Two cross rails, front and rear, tie together the tops of a delivery robot's cabinet posts. One design should serve both places. Positions are from the rail's centre.

- The posts are 25 mm square steel tube, with inner faces 546 mm apart; the joint is permanent.
- Bulkhead on the front face: M5 at 80 and 235 mm either side.
- Ceiling from below: M4 at 115 mm either side, 3.5 mm behind the centreline.
- Door latch from below, same line: M4 at 138 and 178 mm to the right.
- Roof on top: M5 at 256 mm either side, driven from below; heads are 9.5 mm wide.
- Nobody can hold nuts behind.
- Loads: 200 N down at the middle, or 850 N backward at the latch.
- Indoors, wiped surroundings.
- 600 a year.

Matching the posts' 25 mm section lets the rail butt between them and be welded flush. It is S235 tube with a 2 mm wall, sawn to 546 mm and drilled in a jig.

The latch decides the strength. An 850 N pull acts 115 mm from one end: 850 x 115 x 431/546 = 77 N m, or about 63 MPa in this section. A 200 N lean at the middle gives 22 MPa and 0.2 mm of sag.

The inside is closed, so threads come from rivet nuts set from outside: 7 mm holes for M5 in the front wall and 6 mm for M4 in the lower one. At the roof's screws the lower wall has a 12 mm hole, which passes head and driver, and the upper wall a 5.5 mm hole on which the head seats.

Every rail gets every hole. Some stay empty, but there is one jig and no wrong way to pick a rail.

The model, in CadQuery:

```python
"""Top rail."""

import cadquery as cq

HALF = 300
SKIN = 2
TUBE = 25
TUBE_WALL = 2
OUTER_X = HALF - SKIN
INNER_X = OUTER_X - TUBE
FRAME_SCREW_X, LINER_SCREW_X, LINER_SCREW_OFF = (-235, -80, 80, 235), (-115, 115), 3.5
LATCH_X = -190
BLOCK_X = 256
CLEARANCE = {3: 3.4, 4: 4.5, 5: 5.5, 6: 6.6, 8: 9, 10: 11}
RIVET = {4: (6, 10.5), 5: (7, 11.5)}
SIDES = (1, -1)


def box_section(w, h, wall, length):
    outer = cq.Workplane().box(length, w, h).edges("|X").fillet(1.5 * wall)
    inner = cq.Workplane().box(length, w - 2 * wall, h - 2 * wall).edges("|X").fillet(0.5 * wall)
    return outer.cut(inner)


LATCH_SCREW_X = [LATCH_X + x for x in (52, 12)]

result = (
    box_section(TUBE, TUBE, TUBE_WALL, 2 * INNER_X)
    .copyWorkplane(cq.Workplane("XZ", origin=(0, -TUBE / 2, 0)))
    .pushPoints([(x, 0) for x in FRAME_SCREW_X])
    .circle(RIVET[5][0] / 2)
    .cutBlind(-TUBE_WALL)
    .copyWorkplane(cq.Workplane("XY", origin=(0, 0, -TUBE / 2)))
    .pushPoints([(x, LINER_SCREW_OFF) for x in (*LINER_SCREW_X, *LATCH_SCREW_X)])
    .circle(RIVET[4][0] / 2)
    .cutBlind(TUBE_WALL)
    .copyWorkplane(cq.Workplane("XY", origin=(0, 0, TUBE / 2)))
    .pushPoints([(s * BLOCK_X, 0) for s in SIDES])
    .circle(CLEARANCE[5] / 2)
    .cutBlind(-TUBE_WALL)
    .copyWorkplane(cq.Workplane("XY"))
    .pushPoints([(s * BLOCK_X, 0) for s in SIDES])
    .circle(12 / 2)
    .cutBlind(-TUBE)
)
```
